Design one pin that serves in two places on a sheet-metal instrument.

1. Oven door: one pin below and one above, on wall faces 372 apart. The door's edge sheet is 1.2 thick with an 8.2 hole, and must stay 2 clear of each wall. The door weighs about 4.5 kg, its centre is 0.2 m from the pins, and it is opened by hand many times a day, unlubricated.
2. Electronics drawer: two pins on a wall carry its front end, under 20 N in all. The drawer's sheet is 1.9 thick, stands 5 off the wall, and slides onto the pins with open slots 8.3 wide.

Each pin is held by an M4 x 8 screw from behind the wall, which is 1.9 thick. The door goes in between its two walls with the pins already in its holes. Quantity: 600 a year.

Brass against painted or zinc-coated steel runs dry without seizing, and C360 turns quickly, which suits 600 a year.

The pin is 8 mm in diameter with a 12 mm collar, 2 high. In the door the collar is the spacer: it sets the 2 mm gap and carries the weight. 44 N on the ring between 8.2 and 12 is about 0.7 MPa. The sideways load is small as well, 44 x 0.2 / 0.37 = 24 N on each pin.

A door with just 2 clear at each end has no end play: it is 368 high, and 368 + 2 + 2 fills the 372 between the walls. Paint or a fold slightly out would jam it. A thinner collar would give play, but would let the door down to less than 2 from the lower wall. So the door's designer is asked to fold the door 1 lower, to 367; it still stands 2 off the lower wall, and the 1 mm of play lies above.

Total height is 9. That puts 7 mm of pin above the collar, far more than the door's 1.2 sheet needs, but the drawer's sheet lies 5 to 6.9 off the wall, and the full diameter has to reach past it; it ends at 8.2. A 0.8 chamfer at the tip leads into the door's hole; the drawer's slots come on from the side, where it plays no part.

An M4 thread runs right through, so the screw from behind has 6 mm to bite in and nothing shows in front.

The part in CadQuery (millimetres):

```python
"""Door pivot. Two more of them carry the drawer's front end."""

import cadquery as cq

# The profile of (radius, z), revolved about the z axis.
pivot = (
    cq.Workplane("XZ")
    .polyline([(2, 0), (5.7, 0), (6, 0.3), (6, 2), (4, 2), (4, 8.2), (3.2, 9), (2, 9)])
    .close()
    .revolve(360, (0, 0, 0), (0, 1, 0))
)

result = pivot
```
